- Swings a robot's arm fore and aft, and lets the arm's 4 mm lead pass through its middle.
- Datum: the arm fork's back face; distances run inward along the axis.
- Fork: four M4 screws on a 24 mm square, and a 16 mm centring recess 2.5 deep.
- A fixed ring's face lies at 6 mm. Its screw heads leave a circle of 46 mm; its bore is 28.
- Two bearings, 20 mm bore and 7 wide, inner rings 23.8 outside, at 10.1 and 40 mm. They are pressed on. A loose spacer fills the 22.9 mm between their inner rings, and a loose 5 mm sleeve the gap from the inner bearing to the pulley.
- Belt pulley: bore 20, from 52 to 90 mm, with a 6 x 6 x 20 key centred at 65.5 and a 1.2 mm circlip behind it.
- The lead's bush at the inner end: 10 mm outside, 7.5 long.
- Torque up to 25 N m; bending up to 47 N m at the outer bearing.
- 30 a year.

Everything but the fork slides on from the inner end, so flange and shaft can be one piece, turned from C45 bar. The keyway is then milled and the flange tapped.

The flange is 44 mm across and 5 thick, which just passes the ring's screw heads and face. A 2 mm spigot centres the fork. Behind it a 23.5 mm collar backs the outer bearing's inner ring without touching its seal.

A 9 mm bore passes the lead. In the 20 mm tube that remains, 47 N m bends with about 62 MPa, which C45 carries easily. At the key, 25 N m means 2.5 kN, or about 60 MPa on the keyway's flank. The keyway leaves 2 mm of metal over the bore.

The bearing seats are turned to 20.006 mm. From 47 mm inward the shaft drops to 19.98, so the bearings slip over the pulley's end before they are pressed on.

The model, in FreeCAD:

```python
"""Shoulder shaft. z = 0 is the fork's back face and z points toward the fork, so distances inward are negative. SHAFT_END and the values named _Y are measured outward from the robot's middle."""

import FreeCAD as App
import Part
from FreeCAD import Vector

SEAT_OVER = 0.006
BELT_Y = 142.5
PULLEY_W = 30
SHAFT_D, SHAFT_BORE, SHAFT_END, SHAFT_SHOULDER, SHAFT_RELIEF = 20, 9, 124, 23.5, 0.02
FLANGE_D, FLANGE_T, FLANGE_PITCH, SPIGOT_D, SPIGOT_H = 44, 5, 24, 16, 2
KEY_W, KEY_L, KEY_DEPTH, KEY_Y = 6, 20, 3.5, 152  # DIN 6885 A
CLIP_GROOVE = 19
CLIP_SLOT = 1.3
HOUSING_Y = 167.5
HOUSING_L = 40
HOUSING_LIP = 3
RING_Y = HOUSING_Y + HOUSING_L
END_PLAY = 0.1
CABLE_BUSH = (10, 8, 7.5, 15, 1)  # outside, bore, length, flange, its thickness
FORK_Y = 217.5


def both(value):
    return -value, value


def grid(xs, ys, zs=0):
    """Every point with one of these values on each axis."""
    xs, ys, zs = (v if isinstance(v, tuple) else (v,) for v in (xs, ys, zs))
    return [(x, y, z) for y in ys for x in xs for z in zs]


def facing(way, points):
    """Places whose z points that way: where a screw's head, or a hole's mouth, looks."""
    return [(Vector(*p), way) for p in points]


def holes(places, d, depth):
    return [Part.makeCylinder(d / 2, depth, p, way * -1) for p, way in places]


def turned(points):
    """Revolves an outline of (radius, z) about z."""
    corners = [Vector(r, 0, z) for r, z in points]
    outline = Part.Face(Part.makePolygon(corners + corners[:1]))
    return outline.revolve(Vector(0, 0, 0), Vector(0, 0, 1), 360)


UP = Vector(0, 0, 1)
DOWN = Vector(0, 0, -1)
PORT = Vector(0, 1, 0)
FLANGE_HOLES = facing(UP, grid(both(FLANGE_PITCH / 2), both(FLANGE_PITCH / 2)))
SHAFT_MOUTH = facing(DOWN, [(0, 0, SHAFT_END - FORK_Y)])[0]
PULLEY_Y = BELT_Y - PULLEY_W / 2


def shoulder_shaft_outline():
    """From the flange's face inward; the bearing seats are k5, and sleeve and pulley sit on a smaller end, over which the bearings slip."""
    r, slim, shoulder, groove = (SHAFT_D + SEAT_OVER) / 2, (SHAFT_D - SHAFT_RELIEF) / 2, RING_Y - END_PLAY - FORK_Y, PULLEY_Y - FORK_Y
    seat, end = HOUSING_Y + HOUSING_LIP - FORK_Y, SHAFT_END - FORK_Y
    return [(SPIGOT_D / 2 - 0.52, SPIGOT_H), (SPIGOT_D / 2 - 0.02, SPIGOT_H - 0.5), (SPIGOT_D / 2 - 0.02, 0), (FLANGE_D / 2, 0), (FLANGE_D / 2, -FLANGE_T), (SHAFT_SHOULDER / 2, -FLANGE_T),
            (SHAFT_SHOULDER / 2, shoulder), (r, shoulder), (r, seat), (slim, seat - 1), (slim, groove), (CLIP_GROOVE / 2, groove), (CLIP_GROOVE / 2, groove - CLIP_SLOT), (slim, groove - CLIP_SLOT),
            (slim, end + 0.5), (slim - 0.5, end)]


def keyway():
    r, half = KEY_W / 2, (KEY_L + 0.2) / 2
    y, z = SHAFT_D / 2 - KEY_DEPTH, KEY_Y - FORK_Y
    top, bottom = z + half - r, z - half + r
    a, b = Vector(r, y, top), Vector(-r, y, top)
    c, d = Vector(-r, y, bottom), Vector(r, y, bottom)
    slot = Part.Wire([
        Part.Arc(a, Vector(0, y, z + half), b).toShape(),
        Part.LineSegment(b, c).toShape(),
        Part.Arc(c, Vector(0, y, z - half), d).toShape(),
        Part.LineSegment(d, a).toShape(),
    ])
    return Part.Face(slot).extrude(PORT * KEY_W)


shaft = turned([(SHAFT_BORE / 2, SPIGOT_H), *shoulder_shaft_outline(), (SHAFT_BORE / 2, SHAFT_END - FORK_Y)])
shaft = shaft.cut(keyway())
shaft = shaft.cut(holes(FLANGE_HOLES, 4, FLANGE_T))
shaft = shaft.cut(holes([SHAFT_MOUTH], CABLE_BUSH[0], CABLE_BUSH[2]))

result = shaft
Part.show(result)
```
